A racing drone needs a three-bladed propeller, 5 inches across with 4.5 inches of pitch, turning anticlockwise seen from above.

- Thrust: 9 N at 21,000 rpm; it reaches 26,000 rpm in fast flight.
- Seat: a metal face 12 mm in diameter with shallow radial grooves, which passes 0.12 N m.
- Stud: a plain shank of 4.97 mm for the first 4 mm above the seat, then M5. It ends 15.5 mm above the seat, level with the top of its 8 mm nut, whose flange is 11.4 mm across.
- The next propeller's axis is 145 mm away.
- Blades hit grass, gates and ground. They should bend before they shatter, and be cheap to replace.
- Two per craft, so 2,000 a year plus spares.

Thin twisted blades in thousands a year call for injection moulding, and polycarbonate is tough enough to bend in a knock.

Spin and thrust both load the root most. A blade of 1.27 g with its centre at 31 mm pulls with 290 N at 26,000 rpm, or 12 MPa over a 24 mm² root. Thrust bends it too: 3 N a blade, about 38 mm out from the root, makes 114 N mm, or 14 MPa on a section modulus of about 8 mm³. Together that is about 26 MPa. But the blade droops outward, so that its pull acts about 1.8 mm below the middle of the root and bends it the same way as thrust: 520 N mm, or 65 MPa more. A stiff blade would thus carry about 91 MPa under its root, past the 60 MPa or so at which polycarbonate yields. This one flexes upward as it spins, which takes off much of the 65 MPa, but how much is not yet known. The blade is therefore 2.5 mm thick near the hub and about 1.4 mm toward the tip. A 1.5 mm radius blends each root into the hub. The first mouldings must be spun at 26,000 rpm behind a guard; if a root whitens or stays bent, the blades must be raised toward the tip until their pull runs through the middle of the root.

Trailing edges are 0.7 mm thick over most of the blade, so that the plastic fills them.

The hub is 7.5 mm high, which brings the nut level with the stud's end, and 13.6 mm across, covering the seat. Its straight 5 mm bore centres on the shank. Three pockets, 5 mm deep from below, sit between the blades and leave walls of about 1.5 mm. At each blade's root the hub stays solid, about 4 mm thick, and cools last. The mould is therefore gated at the hub and held under pressure until the gate has set, and the first mouldings must be sawn through there to look for voids. Pockets and hub have draft for release.

The model, in CadQuery:

```python
"""Anticlockwise propeller."""

import cadquery as cq
from math import cos, hypot, radians, sin, sqrt

PROP_BLADES, HUB_D, HUB_H, PROP_BORE, DRAFT = 3, 13.6, 7.5, 5.0, 1.0  # the standard 5 mm bore, on a straight core pin
HUB_POCKET_R, HUB_POCKET_W, HUB_POCKET_ARC, HUB_POCKET_DEEP = 4.6, 1.4, 40.0, 5.0  # between the blades
HUB_BARREL, ROOT_BLEND = 0.1, 1.5  # the hub narrows so much to each end, for draft; the radius all round a blade's root
BLADE = [
    (3.5, 4.6, 4.7, -4.6, 2.1, 2.8, 1.6), (8, 4.6, 5.1, -6.6, 0.8, 2.5, 1.3), (12, 5.1, 5.5, -8.6, -0.6, 2.2, 1.0),
    (18, 5.8, 5.8, -9.9, -2.1, 2.0, 0.7), (26, 6.0, 5.4, -9.6, -2.3, 1.8, 0.7), (36, 5.4, 4.4, -8.0, -1.9, 1.6, 0.7),
    (46, 4.8, 3.3, -7.1, -1.4, 1.5, 0.7), (53, 4.2, 2.5, -7.0, -1.3, 1.4, 0.7), (57.5, 3.4, 1.8, -7.3, -1.5, 1.4, 0.7),
    (60.4, 1.9, 1.0, -7.7, -1.9, 1.4, 0.7), (62.3, -1.2, -0.3, -8.0, -2.3, 1.3, 0.7), (63.4, -5.5, -1.9, -8.2, -2.7, 1.3, 0.7)]  # the tip is thick enough to fill


def camber(row, s):
    """The point (y, z) of a blade's mean line, s from 0 at the leading edge to 1 at the trailing edge."""
    y0, z0, y1, z1 = row[1:5]
    return y0 + s * (y1 - y0), z0 + s * (z1 - z0) + 0.2 * (y0 - y1) * s * (1 - s)


def aerofoil(row):
    """A round nose, the thickest place at about two fifths of the chord, and a land on the trailing edge."""
    def skin(s, side):
        y, z = camber(row, s)
        half = (row[5] - row[6] / 2) * 1.3 * sqrt(s) * (1 - s) + row[6] / 2 * sqrt(s)
        return cq.Vector(row[0], y, z + side * half)
    steps = [1, 0.8, 0.6, 0.4, 0.22, 0.1, 0.025]
    points = [skin(s, 1) for s in steps] + [skin(0, 0)] + [skin(s, -1) for s in steps[::-1]]
    run = [-sqrt(s) for s in steps] + [0] + [sqrt(s) for s in steps[::-1]]
    return cq.Wire.assembleEdges([cq.Edge.makeSpline(points, parameters=run), cq.Edge.makeLine(points[-1], points[0])])


def make_propeller_ccw():
    """It turns anticlockwise seen from above. The hub is drawn twice as high to take the roots' blends, and then faced."""
    low, high, end = -HUB_H / 2, 1.5 * HUB_H, HUB_D / 2 - 4 * HUB_BARREL
    blade = cq.Solid.makeLoft([aerofoil(row) for row in BLADE])
    hub = (
        cq.Workplane("XZ")
        .moveTo(end, low)
        .threePointArc((HUB_D / 2, HUB_H / 2), (end, high))
        .lineTo(0, high)
        .lineTo(0, low)
        .close()
        .revolve(360, (0, 0), (0, 1))
        .rotate((0, 0, 0), (0, 0, 1), 55)
    )

    def at_root(edge):
        middle = edge.positionAt(0.5)
        return edge.geomType() == "BSPLINE" and hypot(middle.x, middle.y) < HUB_D / 2 + 0.1

    prop = (
        hub.union(cq.Workplane().polarArray(0, 0, 360, PROP_BLADES).eachpoint(blade))
        .edges()
        .filter(at_root)
        .fillet(ROOT_BLEND)
    )
    for z in (-HUB_H, HUB_H):
        prop = prop.cut(cq.Workplane(origin=(0, 0, z)).circle(HUB_D / 2 + ROOT_BLEND).extrude(HUB_H))
    prop = prop.cut(cq.Workplane().circle(PROP_BORE / 2).extrude(HUB_H))

    inner, outer = HUB_POCKET_R - HUB_POCKET_W / 2, HUB_POCKET_R + HUB_POCKET_W / 2
    c, s = cos(radians(HUB_POCKET_ARC / 2)), sin(radians(HUB_POCKET_ARC / 2))
    pocket = (
        cq.Workplane()
        .moveTo(outer * c, -outer * s)
        .threePointArc((outer, 0), (outer * c, outer * s))
        .tangentArcPoint((inner * c, inner * s), relative=False)
        .threePointArc((inner, 0), (inner * c, -inner * s))
        .tangentArcPoint((outer * c, -outer * s), relative=False)
        .close()
        .extrude(HUB_POCKET_DEEP, taper=DRAFT)
    )
    return prop.cut(cq.Workplane().polarArray(0, 180 / PROP_BLADES, 360, PROP_BLADES).eachpoint(pocket.val()))


result = make_propeller_ccw()
```
